The cast base of a welding robot has a box at its back with an opening of 190 × 172 mm, in a machined face 230 × 208 mm, and this part closes it to IP54 over a rubber gasket. Measured from the opening's centre, the face has M6 threads at ±34 and ±103 mm across, 95 mm above and below, and one at each side, 103 mm out at mid-height. The part must carry a power socket (window 35 × 112, M4 screws on 32 × 130), an encoder socket (35 × 65, M4 on 32 × 83), a round socket (24 mm hole, M3 on a 26 mm square), an air union (16.5 mm hole) and a battery hatch of 80 × 128 mm (window 66 × 100, M4 on 56 × 114), all reached from outside; 1,000 a year.

Everything is mounted from outside on one flat face, so this is a plain plate, 224 × 206 mm, laser-cut with all its windows. The box's machined face keeps it flat, and ten M6 screws press the gasket all round.

I take 4 mm steel because the sockets and the hatch screw straight into it. That gives an M4 screw more than five threads, and only the air union needs a nut inside the box. In aluminium these small threads would wear sooner each time the hatch is opened.

The hatch takes the left side as seen from behind, and the tall power socket stands next to it, near the middle. The encoder socket, the round socket and the air union share a column at the right. The flanges of hatch and power socket stay 8.5 mm apart, and all windows lie within the opening. The plate is tapped, tumbled and painted.

CAD program (build123d, mm):

```python
"""Connector plate."""

import math
from typing import NamedTuple
from build123d import *

PITCH = {3: 0.5, 4: 0.7, 5: 0.8, 6: 1, 8: 1.25, 10: 1.5, 12: 1.75, 16: 2}
CLEAR = {3: 3.4, 4: 4.5, 5: 5.5, 6: 6.6, 8: 9, 10: 11, 12: 13.5, 16: 17.5}
SINK = {3: 6.5, 4: 8, 5: 10, 6: 11, 8: 15, 10: 18, 12: 20, 16: 26}
WASHERS = {6: (6.4, 12, 1.6), 12: (13, 24, 2.5)}  # ISO 7089


def sense(way):
    return -1 if way[0] == "-" else 1


def point(way, level, spot=(0, 0)):
    """A spot is (y, z) on faces square to X, (x, z) on faces square to Y and (x, y) on faces square to Z."""
    u, v = spot
    return Vector({"X": (level, u, v), "Y": (u, level, v), "Z": (u, v, level)}[way[-1]])


def seated(way, level, spot=(0, 0), turn=0):
    """The place of a round piece whose own z looks that way; its own x lies at the angle turn among the spots."""
    return Plane(point(way, level, spot), point(way, 0, polar(1, turn)), point(way, sense(way))).location


def polar(radius, angle, centre=(0, 0)):
    return centre[0] + radius * math.cos(math.radians(angle)), centre[1] + radius * math.sin(math.radians(angle))


def grid(us, vs):
    return [(u, v) for u in us for v in vs]


def shifted(spots, by):
    return [(u + by[0], v + by[1], *rest) for u, v, *rest in spots]


class Cut(NamedTuple):
    """A machined feature whose mouth lies at the level `at` and looks along `way`.
    face, strip: a round or slot-shaped flat at that level, under `depth` of stock. shelf: a strip beside a tall wall.
    seat: a flat-bottomed recess. notch: the same behind a flange, cut from the side. well: the same at the bottom of a deep box.
    fit: a finished seat with a lead-in. slot: a recess between two spots, with finished flanks.
    drill: a through hole. ream, tap: drilled `deep` if blind, else through."""
    kind: str
    way: str
    at: float
    spots: list
    d: float
    depth: float
    deep: float = 0
    pitch: float = 0


class Bolts(NamedTuple):
    """Cap screws across the joint at the level `face`. Their heads look along `way`, `grip` above it, in counterbores `sink` deep."""
    way: str
    face: float
    spots: list
    m: int
    length: int
    grip: float
    sink: float = 0
    washer: bool = False

    def on_washers(self):
        return self._replace(grip=self.grip + WASHERS[self.m][2], washer=True)

    def about(self, centre):
        return self._replace(spots=shifted(self.spots, centre))

    def holes(self):
        head = self.face + sense(self.way) * self.grip
        bores = [Cut("seat", self.way, head + sense(self.way) * self.sink, self.spots, SINK[self.m], self.sink)] if self.sink else []
        return [*bores, Cut("drill", self.way, head, self.spots, CLEAR[self.m], self.grip)]

    def from_below(self):
        """The clearance holes, drilled from the joint's face."""
        return Cut("drill", "+-"[sense(self.way) > 0] + self.way[1], self.face, self.spots, CLEAR[self.m], self.grip)

    def threads(self, through=0):
        depth = through or math.ceil(self.length - self.grip + 1.5 * PITCH[self.m])
        return [Cut("tap", self.way, self.face, self.spots, self.m, depth, 0 if through else depth + math.ceil(2 * PITCH[self.m]))]

    def places(self):
        return [seated(self.way, self.face + sense(self.way) * self.grip, spot) for spot in self.spots]


class Sheet(NamedTuple):
    thickness: float
    corners: list = ()
    holes: list = ()  # (diameter, spots)
    bends: list = ()  # from the base outward
    radius: float = 3
    base: tuple = (0, 0)
    taps: list = ()  # (thread, spots)
    windows: list = ()
    diameter: float = 0  # of a round piece, which has no corners

    @property
    def k(self):
        return 0.38 if self.radius <= self.thickness else 0.43 if self.radius <= 3 * self.thickness else 0.5

    def allowance(self, angle):
        return math.radians(abs(angle)) * (self.radius + self.k * self.thickness)


FLOOR = Location()
LEAD_IN = 0.5
PANEL_THICK = 4
BOX_END = -380
CONNECTOR_MIDDLE, GASKET = 104, 1.7  # the gaskets as squeezed
CONNECTOR_BOLTS = Bolts("-X", BOX_END, shifted([*grid((-103, -34, 34, 103), (-95, 95)), *grid((-103, 103), (0,))], (0, CONNECTOR_MIDDLE)), 6, 14, PANEL_THICK + GASKET)


def level(axis, at):
    return {"X": Plane.YZ.offset(at), "Y": Plane.XZ.offset(-at), "Z": Plane.XY.offset(at)}[axis]


def outline(plane, corners):
    """A closed sketch through corners (u, v) or (u, v, radius)."""
    clockwise = sum(a[0] * b[1] - a[1] * b[0] for a, b in zip(corners, [*corners[1:], corners[0]])) < 0
    with BuildSketch(plane, mode=Mode.PRIVATE) as sketch:
        Polygon(*[c[:2] for c in corners[::-1 if clockwise else 1]], align=None)
        for c in corners:
            if len(c) > 2 and c[2]:
                fillet(sketch.vertices().sort_by_distance((c[0], c[1], 0))[0], c[2])
    return sketch.sketch


def oblong(u0, u1, v0, v1, radius=0):
    return [(u0, v0, radius), (u1, v0, radius), (u1, v1, radius), (u0, v1, radius)]


def pad(axis, start, end, corners, draft=0, edge=0, mode=Mode.ADD):
    """An outline extruded from one level to another; it narrows by the draft, and its far edge is rounded."""
    plane, way = level(axis, start), point(axis, 1 if end > start else -1)
    face = (plane * corners if isinstance(corners, Sketch) else outline(plane, corners)).face()
    with BuildPart(mode=Mode.PRIVATE) as block:
        extrude(face if face.normal_at().dot(way) > 0 else -face, abs(end - start), taper=draft)
        if edge:
            fillet(block.faces().sort_by(Axis((0, 0, 0), way))[-1].edges(), edge)
    add(block.part, mode=mode)


def turned(axis, profile, centre=(0, 0), mode=Mode.ADD):
    """A profile of corners (radius, level) or (radius, level, fillet), revolved about an axis through the spot centre."""
    origin, along, out = point(axis, 0, centre), point(axis, 1), point(axis, 0, (1, 0))
    revolve(outline(Plane(origin, out, out.cross(along)), profile).faces(), Axis(origin, along), mode=mode)


def cutter(cut):
    """The room that one hole of a cut takes, with its mouth on z = 0."""
    r, depth = cut.d / 2, cut.depth
    if cut.kind == "face":
        wall = [(r, depth + 1), (r, 0)]
    elif cut.kind == "fit":
        wall = [(r + LEAD_IN, 0), (r, -LEAD_IN), (r, -depth)]
    elif cut.kind in ("seat", "notch", "well"):
        wall = [(r, 0), (r, -depth)]
    elif cut.deep:
        core = r - (0.15 if cut.kind == "ream" else (cut.pitch or PITCH[cut.d]) / 2)
        wall = [(r, 0), (r, -depth), (core, -depth), (core, -cut.deep), (0, -cut.deep - core * math.tan(math.radians(20)))]
    else:
        past = depth + {"tap": 2 * (cut.pitch or PITCH.get(cut.d, 0)), "ream": 2}.get(cut.kind, 0.5)
        wall = [(r, 0), (r, -past), (0, -past - r * math.tan(math.radians(20)))]
    with BuildPart(mode=Mode.PRIVATE) as hole:
        turned("Z", [(0, wall[0][1]), *wall, *([(0, wall[-1][1])] if wall[-1][0] else [])])
    return hole.part


def machine(cuts, frame=FLOOR):
    rooms = []
    for cut in cuts:
        if cut.kind in ("strip", "shelf", "slot"):
            a, b = (Vector(*spot) for spot in cut.spots)
            with BuildSketch(level(cut.way[1], cut.at), mode=Mode.PRIVATE) as swept:
                SlotCenterPoint((a + b) / 2, b, cut.d)
            rooms.append(extrude(swept.sketch, -cut.depth if cut.kind == "slot" else cut.depth + 1, dir=point(cut.way, sense(cut.way)), mode=Mode.PRIVATE))
        else:
            hole = cutter(cut)
            rooms += [seated(cut.way, cut.at, spot) * hole for spot in cut.spots]
    if rooms:
        add([frame * room for room in rooms], mode=Mode.SUBTRACT)


def bend_way(bend):
    return point(bend.way, sense(bend.way))


def bend_axis(sheet, bend):
    height = sheet.thickness + sheet.radius if bend.angle > 0 else -sheet.radius
    return Axis(point(bend.way, bend.at) + Vector(0, 0, height), bend_way(bend).cross(Vector(0, 0, 1)))


def fold(sheet, bend):
    """The move that a bend gives to the flat beyond it."""
    axis = bend_axis(sheet, bend)
    return Pos(axis.position) * Location((0, 0, 0), axis.direction, bend.angle) * Pos(-axis.position - bend_way(bend) * sheet.allowance(bend.angle))


PANEL_SOCKETS = {"Encoder": (83, (71, 36)), "Power": (130, (14, 0))}  # sizes 10B and 24B: the span of their screws, and their spot
PANEL_USER, PANEL_AIR, USER_HOLES = (71, -35), (71, -69), grid((-13, 13), (-13, 13))
HATCH_SPOT = (-56, 0)
HATCH_WINDOW = oblong(-33, 33, -50, 50, 3)
HATCH_BOLTS = Bolts("+Z", 0, grid((-28, 28), (-57, 57)), 4, 10, PANEL_THICK + GASKET)


def socket_holes(span):
    return grid((-16, 16), (-span / 2, span / 2))


def socket_window(span):
    return oblong(-17.5, 17.5, 9 - span / 2, span / 2 - 9, 3)


CONNECTOR_PLATE = Sheet(PANEL_THICK, oblong(-112, 112, -103, 103, 6),
                        [(CLEAR[6], shifted(CONNECTOR_BOLTS.spots, (0, -CONNECTOR_MIDDLE))), (24, [PANEL_USER]), (16.5, [PANEL_AIR])], base=(0, 90),
                        taps=[(4, [*shifted(HATCH_BOLTS.spots, HATCH_SPOT), *(s for span, spot in PANEL_SOCKETS.values() for s in shifted(socket_holes(span), spot))]),
                              (3, shifted(USER_HOLES, PANEL_USER))],
                        windows=[shifted(HATCH_WINDOW, HATCH_SPOT), *(shifted(socket_window(span), spot) for span, spot in PANEL_SOCKETS.values())])
sheet = CONNECTOR_PLATE

t = sheet.thickness
with BuildPart() as piece:
    if sheet.diameter:
        turned("Z", oblong(0, sheet.diameter / 2, 0, t))
    else:
        pad("Z", 0, t, sheet.corners)
    for window in sheet.windows:
        pad("Z", 0, t, window, mode=Mode.SUBTRACT)
    machine([Cut("drill", "+Z", t, spots, d, t) for d, spots in (*sheet.holes, *sheet.taps)])
    for bend in reversed(sheet.bends):
        way, start = bend_way(bend), point(bend.way, bend.at)
        with BuildPart(mode=Mode.PRIVATE) as zone:
            pad(bend.way[1], bend.at, bend.at + sense(bend.way) * sheet.allowance(bend.angle), oblong(*bend.span, 0, t))
        section = zone.faces().sort_by(Axis(start, way))[0]
        stays, flange = (piece.part - zone.part).solids().sort_by_distance(section.center())
        add(stays, mode=Mode.REPLACE)
        revolve(section, bend_axis(sheet, bend) if bend.angle > 0 else -bend_axis(sheet, bend), abs(bend.angle))
        add(fold(sheet, bend) * flange)

result = piece.part
```
